A drone arm is a 30 mm carbon tube with a 1 mm wall. At three places on each arm this part presses the tube into a half-round seat, so that it cannot turn.
- The seat's edge lies level with the tube axis.
- Two M3 × 16 screws, heads 5.5 mm across, go into the seat 17.5 mm either side of the axis. Their threads start at axis level and are 7 mm deep.
- The screws are tightened to 0.4 N m, about 670 N each.
- Grip wanted: at least 5 N m against turning, at a friction of 0.2.
- One of the places is a pocket 11 mm along the tube, centred on the screws, and 42 mm across, closed 18.5 mm from the axis.
- At the other two, a fixed ring stands round the tube on one side of the part, 4 mm along the tube from the screws' centres.
- Outdoor use. 2,400 a year.

The grip comes from the screws: 2 × 670 N presses the tube on both sides, so 2 × 1,340 × 0.2 × 15 mm gives 8 N m. The part only has to pass that force on without bending much.

It is an arch with two ears, milled from 6061-T6 and anodised. The arch is 3 mm thick and 18 mm high from the axis, so it clears the pocket's lid by 0.5 mm. It is 7 mm long, which leaves 0.5 mm to the fixed ring, and 41 mm wide. Its bore is the tube's own 30 mm, for contact all round rather than on a line.

The ears stop 0.5 mm above axis level. That gap lets the screws load the tube instead of closing metal on metal. The ears' tops lie 10 mm above the axis, which leaves each screw 6 mm of thread. Flat spots 5.8 mm across are sunk into the fillets beside the arch to seat the heads.

The part in CadQuery (millimetres):

```python
"""Clamp cap."""

import cadquery as cq

M3_CLEAR = 3.4
TUBE_D = 30
STACK_H = 37  # only sizes the cuts, which reach well past the cap
CLAMP_W = 41
CLAMP_BAND, CLAMP_GAP = 7, 0.5
CLAMP_HOLE_PITCH = 35
CAP_RING_D, CAP_EAR_TOP, CAP_FILLET, CAP_SPOT_D = 36, 10, 2.5, 5.8  # the clamp parts on the tube's axis; the heads seat outside the cap's ring

CAP_HOLES = [(CLAMP_BAND / 2, side * CLAMP_HOLE_PITCH / 2) for side in (1, -1)]

ears = cq.Workplane("YZ").rect(CLAMP_W, 2 * CAP_EAR_TOP).extrude(CLAMP_BAND)
below = (
    cq.Workplane("YZ")
    .center(0, CLAMP_GAP - STACK_H / 2)
    .rect(CLAMP_W, STACK_H)
    .extrude(CLAMP_BAND)
)
tube = cq.Workplane("YZ").circle(TUBE_D / 2).extrude(CLAMP_BAND)

cap = (
    cq.Workplane("YZ")
    .circle(CAP_RING_D / 2)
    .extrude(CLAMP_BAND)
    .union(ears)
    .cut(below)
    .edges("|X")
    .edges(
        cq.selectors.BoxSelector(
            (0, -CAP_RING_D / 2, CAP_EAR_TOP - 0.01),
            (CLAMP_BAND, CAP_RING_D / 2, CAP_EAR_TOP + 0.01),
        )
    )
    .fillet(CAP_FILLET)
    .cut(tube)
)

ear_top = cq.Workplane("XY", origin=(0, 0, CAP_EAR_TOP))
spots = ear_top.pushPoints(CAP_HOLES).circle(CAP_SPOT_D / 2).extrude(STACK_H / 2)
holes = ear_top.pushPoints(CAP_HOLES).circle(M3_CLEAR / 2).extrude(-CAP_EAR_TOP)

result = cap.cut(spots).cut(holes)
```
